Design the rocker that carries a depth wheel's movement to a hand plane's blade. It swings about 10° each way on a 3 mm pin, in a slot 6.35 mm wide that ends 4.75 mm below the pin's axis.

All distances are from the pin's axis. The wheel runs on a horizontal axis 20.75 mm straight below, and travels along it. It has a groove 6 mm wide with a 10.8 mm neck between 16 mm flanges. The blade assembly slides at 45° above. Its driven plate is 1.9 mm thick, with its lower face 11 mm from the pin, and has a window 4.15 mm long and 11 mm wide square above the pin. Don't stand more than 0.8 mm proud of the plate. The blade can also be swung 2° sideways each way, and the window turns with it.

Moving the clamped blade takes 210 N at the window. Lost motion has to be small, and fine dust gets in. Quantity: 20,000 a year.

The neighbours set the arms: 12 mm to the middle of the plate and 20.75 mm to the wheel. So 210 N at the window is 121 N at the groove.

Both ends rub under load, so the yoke is 42CrMo4, hardened and tempered. Metal injection moulding suits the shape, which would take many cuts from bar. The pin's 3.1 mm bore is drilled afterwards.

The nose is rounded and 4 mm long in the 4.15 mm window, so it rolls like a gear tooth as the yoke swings. But it is 6 mm wide. With the blade swung 2° sideways, square corners would need 4 + 6 x 0.035 = 4.21 mm, 0.06 mm more than the window has, and only slack on the pin, which dust can fill, would let them pass. So both flanks of the nose taper back by 0.1 mm over the outer 1.5 mm at each end of its width. It then needs 4 + 3 x 0.035 = 4.10 mm, which leaves 0.05 mm of play. The fork spans the neck with an 11.2 mm gap. Round pads of 5.85 mm on its prongs keep 0.15 mm of play in the groove at every angle.

Above the fork the web is 6 mm wide and 4 mm thick. There 121 N x 12.7 mm gives about 100 MPa, which is low for this steel. The hub is 7.2 mm across and leaves 2 mm around the bore.

The part in CadQuery (millimetres):

```python
"""Yoke."""

import math

import cadquery as cq

BED_ANGLE = 45
IRON_W = 50
WINDOW_X = 95.5
PIN_BORE = 3.1
STUD_Z = 39
YOKE_N, NOSE_REACH, NOSE_D, NOSE_CROWN, HUB_D, YOKE_W = -11, 12, 4, 1.2, 7.2, 6
PIVOT_Z = WINDOW_X * math.sin(math.radians(BED_ANGLE)) + YOKE_N * math.cos(math.radians(BED_ANGLE))
YOKE_ARM, PRONG_D, PRONG_T, FORK_GAP = PIVOT_Z - STUD_Z, 5.85, 2.8, 11.2


def yoke_moulding():
    hub = cq.Workplane("XZ").circle(HUB_D / 2).extrude(IRON_W, both=True)
    arm = (
        cq.Workplane("XZ")
        .polyline([(-2.8, 0), (-1.4, 7 - YOKE_ARM), (-1.4, -YOKE_ARM), (1.4, -YOKE_ARM), (1.4, 7 - YOKE_ARM), (2.8, 0)])
        .close()
        .extrude(IRON_W, both=True)
    )
    prong = cq.Workplane("XZ").center(0, -YOKE_ARM).circle(PRONG_D / 2).extrude(IRON_W, both=True)

    # nose; its flanks taper back by 0.1 over the outer 1.5 at each end, so that the window can turn 2 degrees
    middle, end = NOSE_D / 2 + 0.1, NOSE_D / 2 - 0.2  # the taper's lines run on past the nose both ways
    taper = (
        cq.Workplane("XY")
        .polyline([(middle, 0), (end, 4.5), (-end, 4.5), (-middle, 0), (-end, -4.5), (end, -4.5)])
        .close()
        .extrude(2 * NOSE_REACH)
    )
    crown = cq.Workplane("XZ").center(0, NOSE_REACH).ellipse(NOSE_D / 2, NOSE_CROWN).extrude(IRON_W, both=True).intersect(taper)
    nose = (
        cq.Workplane("XZ")
        .polyline([(2.6, 0), (1.65, NOSE_REACH), (-1.65, NOSE_REACH), (-2.6, 0)])
        .close()
        .extrude(IRON_W, both=True)
        .union(crown)
        .rotate((0, 0, 0), (0, 1, 0), -BED_ANGLE)
    )

    fork_width = FORK_GAP + 2 * PRONG_T
    gap = (
        cq.Workplane("YZ")
        .center(0, -YOKE_ARM - 2)
        .slot2D(10 + FORK_GAP, FORK_GAP, 90)
        .extrude(IRON_W, both=True)
    )
    fork = (
        cq.Workplane("YZ")
        .center(0, -YOKE_ARM - 2)
        .slot2D(10 + fork_width, fork_width, 90)
        .extrude(IRON_W, both=True)
        .union(cq.Workplane("YZ").rect(YOKE_W, 28).extrude(IRON_W, both=True))
        .edges("|X")
        .edges(cq.selectors.BoxSelector((-IRON_W, -YOKE_W, -13.9), (IRON_W, YOKE_W, 0)))
        .fillet(3)
        .cut(gap)
    )
    return hub.union(arm).union(prong).union(nose).intersect(fork)


pin = cq.Workplane("XZ").circle(PIN_BORE / 2).extrude(IRON_W / 2, both=True)

result = yoke_moulding().cut(pin)
```
